- Through this part a mower takes its charge: 28 V, 1.3 A.
- Datum: the centre of a 4.2 mm hole in the underside of the sealed plastic chassis.
- The chassis' front wall stands 16.7 to 17 mm ahead of the hole and meets the underside in a round of about 5 mm.
- The station's sprung finger comes from the front and touches 2 to 5 mm above the underside.
- An M4 screw from below, with a 7 mm sealing washer, carries the current inside.
- Round the hole, an O-ring lies in a groove 11.2 mm across and must be pressed flat all round.
- Two low ribs beside the hole, 18.4 mm apart, run fore and aft.
- Rain, fertiliser, grass sap and daily rubbing, with no upkeep.
- 200,000 a year.

Bare stainless steel is the safe choice here: a plated surface would be rubbed through, and then corrode. 304 conducts poorly, but the path is short and wide. At about 2 milliohms, 1.3 A makes only some 3 mW of heat. A progressive die pierces, bends and cuts off each piece from 0.76 mm strip.

- **Foot:** 18 mm wide, with a 4.3 mm hole and 8 mm of metal behind its centre. It covers the whole 11.2 mm groove, so the screw presses the O-ring evenly.
- **No turning:** with 0.2 mm free at each side, the two ribs hold the foot straight while the screw is tightened.
- **Leg:** it bends up 18.4 mm ahead of the hole, with a 1 mm inside radius, and rises 16 mm. Its flat face starts 1 mm above the underside, below the finger's lowest touch.
- **Backing:** the leg's upper part stands less than 1 mm in front of the wall, so a hard docking pushes its top against the plastic, which limits how far it bends.

The part in CadQuery (millimetres):

```python
"""Charging contact. Its screw's hole is the origin; the leg that the station touches rises in front of the chassis' wall."""

import cadquery as cq

SIDE = "YZ"  # sketches in y and z; heights on it are x
CONTACT = (18, 18.4, 16)
CONTACT_T = 0.76
CONTACT_BEND, CONTACT_TAIL, CONTACT_HOLE = 1, 8, 4.3

(wide, reach, rise), t, r = CONTACT, CONTACT_T, CONTACT_BEND
contact = (
    cq.Workplane(SIDE)
    .moveTo(CONTACT_TAIL, -t)
    .lineTo(CONTACT_TAIL, 0)
    .lineTo(t - reach + r, 0)
    .tangentArcPoint((t - reach, r), relative=False)
    .lineTo(t - reach, rise)
    .lineTo(-reach, rise)
    .lineTo(-reach, r)
    .tangentArcPoint((t - reach + r, -t), relative=False)
    .close()
    .extrude(wide / 2, both=True)
    .copyWorkplane(cq.Workplane("XY"))
    .hole(CONTACT_HOLE)
)

result = contact
```
